A robot's battery pack, 120 by 74 by 42 mm and 0.68 kg, goes into a well from below and needs a lid that holds it there. The well's opening in the flat underside measures 122.4 by 76.4 mm. From its centre, two screw bosses for 2.9 mm screws lie 73 mm to the left and right. A foam pad above the pack, squeezed from 4 to 2.7 mm, keeps it from rattling. The underside is 24 mm above the floor, and nothing may hang lower than 16 mm. Door sills give bumps that we take as 5 g, or 33 N from the pack. Service staff open the lid perhaps once a year, and 4,000 lids are made in that time.

A flat plate is enough, because the pack is stiff and presses near its own ends, only 13 mm inside the screws. I mould it in ABS, 2.5 mm thick, with the gate on the hidden inner face.

The main field is 132 by 86 mm, so it overlaps the opening by 4.8 mm all round. A band 40 mm wide and 160 mm long carries the two screw holes of 3.3 mm.

The narrowest loaded section is where the band leaves the main field, 7 mm from the screw. The foam's push comes on top of the bump: its ring, 110 by 64 mm outside and 70 by 34 mm inside, covers 4,660 mm², and a soft foam squeezed by a third presses with about 0.01 N/mm², which makes 47 N. With half of the 80 N there, 40 × 7 = 280 N mm on 42 mm³ gives just under 7 MPa, of which about 4 MPa from the foam stay on all the time. ABS yields at about 40 MPa, so it bears both.

The plate lies under the chassis, not let into it, so the chassis needs no recess. Its face is 21.5 mm above the floor and the screw heads about 19 mm, clear of the 16 mm limit. The outer corners are rounded to 8 mm.

The model, in build123d:

```python
"""Battery hatch, placed as in the robot: z is the height above the floor, +x is the robot's left, and the well's centre lies at x = 0, y = -58."""

from build123d import *

Z = Vector(0, 0, 1)
THIN = 2.5
CLEAR = 3.3
FLOOR_Z0 = 24
BATTERY, BATTERY_Y, HATCH_SCREW_X = (120, 74, 42), -58, 73


def both(spots):
    """The spots and their mirror images on the right side."""
    return [Vector(s * p.X, p.Y, p.Z) for p in map(Vector, spots) for s in (1, -1)]


def rod(at, way, d, length):
    return Solid.make_cylinder(d / 2, length, Plane(at, z_dir=way))


def cut(*bodies):
    add(list(bodies), mode=Mode.SUBTRACT)


def holes(spots, way, d, depth):
    cut(*[rod(p, way, d, depth) for p in spots])


HATCH_SCREWS = both([(HATCH_SCREW_X, BATTERY_Y)])

with BuildPart() as hatch:
    with BuildSketch(Plane((0, BATTERY_Y, FLOOR_Z0))):
        RectangleRounded(BATTERY[0] + 12, BATTERY[1] + 12, 8)
        RectangleRounded(2 * HATCH_SCREW_X + 14, 40, 8)
    extrude(amount=-THIN)
    holes([p + Z * FLOOR_Z0 for p in HATCH_SCREWS], -Z, CLEAR, THIN)

result = hatch.part
```
